The wrist of a palletizing robot tilts on this shaft, which is fixed in the forearm's nose and turns in both cheeks of the wrist. Measured from the middle, the nose reaches 67 mm to each side. Its bore is 64 mm from the left face for 98 mm, then 61 mm for the last 36 mm. In each cheek a lip seal for a 60 mm track lies at 74 to 82 mm, and a taper roller bearing, 50 × 80 × 20 mm, at 94 to 114 mm. End caps leave room out to 124 mm. Either bearing may carry up to 20 kN. The shaft goes in from the left, through the cheek, and must sit in the nose without play. The robot works two shifts in dust, and 300 are built a year.

A shaft without play has to be pressed in, but its journals and seal tracks must get through the nose unscratched. So the diameters step down toward the leading end.

The left seat is 64.05 mm and the right one 61.05 mm, each 0.05 mm over its bore. The 60 mm track and 50 mm journal pass ahead of them freely. Both seats take hold together over the last 34 mm, so the pressing stroke is short. A 72 mm collar stops against the nose's left face, and an M16 thread in the leading end lets a draw bolt pull the shaft home without hammering.

Strength is ample: 20 kN at 37 mm from the nose gives 740 N m, or 35 MPa in the 60 mm section. The bearings' bore sets the size. I use 42CrMo4 because its surface can be hardened. As tempered bar it has only about 30 HRC, and in dust the seals need 55 HRC under their lips.

The shaft is turned from bar, and both 60 mm tracks are induction-hardened to 55 HRC. Then seats, tracks and journals are ground in one holding, so they run true to each other.

CAD program (build123d, mm):

```python
"""Wrist shaft, along z from the middle of the nose. The brief's left is -z, and "far" in the code; its right is +z, and "near"."""

import math
from typing import NamedTuple
from build123d import *

def polar(start, length, angle):
    return (start[0] + length * math.cos(math.radians(angle)), start[1] + length * math.sin(math.radians(angle)))


def ring(circle, count, z, centre=(0, 0), start=0):
    return [(*polar(centre, circle / 2, start + 360 * k / count), z) for k in range(count)]


def grid(xs, ys, z):
    return [(x, y, z) for x in xs for y in ys]


UP, DOWN, FLIP = (0, 0, 1), (0, 0, -1), Rot(X=180)
PITCH = {3: 0.5, 4: 0.7, 5: 0.8, 6: 1, 8: 1.25, 10: 1.5, 12: 1.75, 16: 2, 20: 2.5, 24: 3}  # ISO 261
CLEARANCE = {3: 3.4, 4: 4.5, 5: 5.5, 6: 6.6, 8: 9, 10: 11, 12: 13.5, 16: 17.5, 20: 22}  # ISO 273
COUNTERBORE = {6: 11, 8: 15, 10: 18, 12: 20, 16: 26, 20: 33}  # DIN 974
PRESS = 0.05  # a pressed shaft is so much larger than its bore
SEAT = 0.03  # a roller bearing's journal is so much over its size, and a taper roller bearing's housing under: n6, N7
EASY = 0.02
SHIM = 0.5  # behind each taper roller bearing's cup: the pack is chosen at assembly to set the preload
LEAD_IN = 0.8


class Holes(NamedTuple):
    """Like holes: their mouths, the way out of the metal, and how they are cut."""

    kind: str
    at: list
    out: tuple
    d: float
    depth: float
    through: bool = False
    sink: tuple = ()
    pitch: float = 0

    def moved(self, place):
        out = (place * Pos(self.out)).position - place.position
        return self._replace(at=[tuple((place * Pos(p)).position) for p in self.at], out=tuple(out))

    def places(self, lift=0):
        return [Location(Plane(Vector(p) + Vector(self.out) * lift, z_dir=self.out)) for p in self.at]

    def seats(self):
        """Where the heads of screws bear."""
        return self.places(-self.sink[1] if self.sink else 0)

    def threads(self):
        return [{"male": False, "d": self.d, "pitch": self.pitch, "from": p, "to": Vector(p) - Vector(self.out) * self.depth} for p in self.at]


def tapped(at, out, d, depth, through=False, pitch=0):
    return Holes("tap", at, out, d, depth, through, pitch=pitch or PITCH[d])


def drilled(at, out, d, depth, sink=()):
    return Holes("drill", at, out, d, depth, True, sink)


def passing(at, out, screw, depth, sunk=0):
    return drilled(at, out, CLEARANCE[screw], depth, (COUNTERBORE[screw], sunk) if sunk else ())


def bored(at, out, d, depth, through=False):
    """Reamed or bored to H7, with a lead-in."""
    return Holes("fit", at, out, d, depth, through)


class Fork(NamedTuple):
    """A pivot whose stepped pin is drawn into the inner link up to its collar, and runs in a taper roller bearing in each cheek."""

    bearing: tuple  # bore, outside, width
    seal: tuple  # track, outside, width
    cheek: tuple  # inner and outer face, from the middle
    back: float  # the cup's back, from the middle
    cap: tuple  # flange, dome
    screws: tuple  # size, circle, count, first angle
    link: tuple  # half of its width, length of each press seat

    def seats(self):
        """The far and the near press seat; both are larger than the seals' tracks, which pass through them untouched."""
        return self.seal[0] + 4, self.seal[0] + 1

    def pin_diameters(self):
        """Journal, seal track, near press seat, middle and far press seat."""
        far, near = self.seats()
        return self.bearing[0] + SEAT, self.seal[0], near + PRESS, near + 1 - EASY, far + PRESS

    def link_bores(self, *xs):
        (half, land), (far, near) = self.link, self.seats()
        return [bored(grid(xs, [0], -half), DOWN, far, 2 * half - land), bored(grid(xs, [0], half), UP, near, land, True)]

    def draw_thread(self):
        return tapped([(0, 0, self.back - 1)], UP, 16, 28)

    def sides(self, centre, z):
        """Both ends of the pivot, each looking outward."""
        return [Pos(centre) * Rot(Z=self.screws[3]) * turn * Pos(Z=z) for turn in (Pos(), FLIP)]

    def bores(self, centre):
        return [bored([(0, 0, 0)], UP, self.bearing[1] - SEAT, self.cheek[1] - self.cheek[0], True).moved(p) for p in self.sides(centre, self.cheek[1])]

    def taps(self, centre):
        size, circle, count, _ = self.screws
        return [tapped(ring(circle, count, 0), UP, size, 3 * size).moved(p) for p in self.sides(centre, self.cheek[1])]

    def seal_place(self):
        return Pos(Z=self.cheek[0] + SEAL_INSET + self.seal[2]) * FLIP

    def shim(self):
        return (self.bearing[1] - 11, self.bearing[1] - 0.3, SHIM)

    def cap_holes(self):
        size, circle, count, _ = self.screws
        return passing(ring(circle, count, CAP_THICK), UP, size, CAP_THICK, CAP_SUNK)


CAP_THICK = 10
CAP_SUNK = 6
WRIST_FORK = Fork((50, 80, 20), (60, 80, 8), (72, 122), 114, (124, 76), (8, 100, 3, 55), (67, 36))
SEAL_INSET = 2  # the lips look away from the bearings: they keep dirt out, and let spent grease pass
PIN_COLLAR = (12, 4)  # over the seal's track, thickness


def outline(corners):
    """A sketch through corners (x, y), or (x, y, radius) where they are round."""
    with BuildSketch() as sketch:
        Polygon(*[corner[:2] for corner in corners], align=None)
        for x, y, *radius in corners:
            if radius:
                fillet(sketch.vertices().sort_by_distance((x, y, 0))[0], radius[0])
    return sketch.sketch


def turned(profile):
    """A round body about z from corners (radius, z)."""
    with BuildPart() as part:
        revolve(Plane.XZ * outline(profile), Axis.Z)
    return part.part


def steps(*rows):
    """A turned profile from rows (diameter, from, to): up the outside, then down the bore, if there is one."""
    corners = [(d / 2, z) for d, *ends in rows for z in ends]
    return corners if rows[-1][2] < rows[-1][1] else [*corners, (0, rows[-1][2]), (0, rows[0][1])]


def broken(profile, edge=LEAD_IN):
    """The same profile with a chamfer on each square outer corner."""
    corners, points = [], [Vector(p) for p in profile]
    for before, here, after in zip(points[-1:] + points, points, points[1:] + points[:1]):
        come, go = here - before, after - here
        size = min(edge, come.length / 3, go.length / 3)
        square = here.X > 0 and come.normalized().cross(go.normalized()).Z > 0.99
        corners += [here - come.normalized() * size, here + go.normalized() * size] if square else [here]
    return [(p.X, p.Y) for p in corners]


def hole_shape(holes):
    r, end = holes.d / 2, -holes.depth - holes.through
    wall = [(r, 1), (r, end)]
    if holes.sink:
        wall[:1] = [(holes.sink[0] / 2, 1), (holes.sink[0] / 2, -holes.sink[1]), (r, -holes.sink[1])]
    if holes.kind == "fit":
        wall[:1] = [(r + LEAD_IN, 1), (r + LEAD_IN, 0), (r, -LEAD_IN)]
    if not holes.through and (holes.pitch or holes.d <= 24):
        core, further = r - (holes.pitch or 0.3 * (holes.kind == "fit")) / 2, 2 * holes.pitch or 0.5
        wall += [(core, end), (core, end - further)][core == r:]
        end -= further + core * math.tan(math.radians(31 if holes.kind == "drill" else 20)) * (holes.d <= 24)
    return turned([(0, 1), *wall, (0, end)])


def cut(*patterns):
    """Cuts hole patterns into the piece that is being built."""
    for holes in patterns:
        shape = hole_shape(holes)
        add([place * shape for place in holes.places()], mode=Mode.SUBTRACT)


def pin_profile(fork):
    """It slides in freely until both press seats take hold together, each behind a short taper."""
    (half, land), (journal, track, near, middle, far) = fork.link, fork.pin_diameters()
    shoulder, end, collar = fork.back - fork.bearing[2], fork.back - 1, half + PIN_COLLAR[1]
    return broken(steps((journal, -end, -shoulder), (track, -shoulder, -collar), (track + PIN_COLLAR[0], -collar, -half), (far, -half, land - half - 2),
                        (middle, land - half, half - land - 3), (near, half - land - 1, half - 2), (track, half, shoulder), (journal, shoulder, end)), 1)


def pivot_pin(fork, *ducts):
    with BuildPart() as pin:
        add(turned(pin_profile(fork)))
        cut(*ducts, fork.draw_thread())
    return pin.part


result = pivot_pin(WRIST_FORK)
```
